Stacked sheets of this shape form the eight magnetic poles of a motor's rotor, which turns at 2,000 rpm in a 105 mm bore with 36 slots. Measured from the rotor's axis and the pole's centreline, a flat magnet 12 mm thick and 27 mm wide stands on each side, along a line at 22.5°, from 22.5 mm outward. An 8 mm rod passes through at 37.5 mm, and the steel shaft has a 19 mm radius. The sheets must arrive as firm packs, two to a pole, keep the magnets from sliding inward, and leave at least 0.5 mm of air gap. About 6.3 million are used a year. Each pack is 66 of them on one end sheet, a part of its own from the same die, with 2.5 mm holes in place of the dimples.

Slots pass the pole's face 36 × 33.3 = 1,200 times a second, and solid steel would heat, so the pole is built from 0.5 mm electrical steel. At millions a year only a progressive die makes sense, and it can join the sheets too: two 2.5 mm dimples, pushed 0.25 mm through at 28 and 46 mm, lock each sheet into the last. The end sheet's holes take the first dimples, and as it has none of its own, it doesn't catch in the pack before.

The outer face is an arc of 40 mm radius, not one about the axis. Its gap is 0.6 mm at the middle and about 1.2 near the edges, which rounds the field towards a sine wave.

The flanks leave 0.05 mm for resin at each magnet. At their foot a small hook reaches 1.2 mm under the magnet and stops it moving inward. The sheet ends at 21 mm, clear of the shaft, which would otherwise draw off flux. The rod's hole is 8.1 mm.

CAD program (CadQuery, mm):

```python
"""Pole sheet. Two half-sheared dimples lock it to the next sheet, so that the poles leave the die as packs."""

import math
import cadquery as cq

STATOR_BORE = 105
POLES, POLE_T, AIR_GAP = 8, 0.5, 0.6
POLE_CROWN_R, POLE_INNER_R, POLE_HOOK, GLUE_GAP = 40, 21, 1.2, 0.05
DIMPLE_D, DIMPLE_H, DIMPLE_R = 2.5, 0.25, (28, 46)
MAGNET_R = 22.5
MAGNET_T = 12
ROD_R = 37.5
ROD_HOLE = 8.1


def polar(r, angle):
    return r * math.cos(math.radians(angle)), r * math.sin(math.radians(angle))


def pole_blank():
    """One sector: a bulged face for a sine-wave field, and a hook under each magnet."""
    tip = STATOR_BORE / 2 - AIR_GAP
    sector = (
        cq.Workplane("XY")
        .polyline([(0, 0), polar(2 * tip, -180 / POLES), polar(2 * tip, 180 / POLES)])
        .close()
        .extrude(POLE_T)
    )
    magnet = (
        cq.Workplane("XY")
        .rect(2 * tip, MAGNET_T - 2 * POLE_HOOK)
        .extrude(POLE_T)
        .union(
            cq.Workplane("XY")
            .center(MAGNET_R - GLUE_GAP + tip / 2, 0)
            .rect(tip, MAGNET_T + 2 * GLUE_GAP)
            .extrude(POLE_T)
        )
    )
    return (
        cq.Workplane("XY")
        .center(tip - POLE_CROWN_R, 0)
        .circle(POLE_CROWN_R)
        .extrude(POLE_T)
        .intersect(sector)
        .cut(cq.Workplane("XY").circle(POLE_INNER_R).extrude(POLE_T))
        .cut(magnet.rotate((0, 0, 0), (0, 0, 1), -180 / POLES))
        .cut(magnet.rotate((0, 0, 0), (0, 0, 1), 180 / POLES))
        .edges("|Z")
        .edges("<Y or >Y")
        .fillet(1)
        .cut(cq.Workplane("XY").center(ROD_R, 0).circle(ROD_HOLE / 2).extrude(POLE_T))
    )


dimples = cq.Workplane("XY").pushPoints([(r, 0) for r in DIMPLE_R]).circle(DIMPLE_D / 2)

result = (
    pole_blank()
    .union(dimples.extrude(POLE_T + DIMPLE_H))
    .cut(
        cq.Workplane("XY")
        .pushPoints([(r, 0) for r in DIMPLE_R])
        .circle(DIMPLE_D / 2)
        .extrude(DIMPLE_H)
    )
)
```
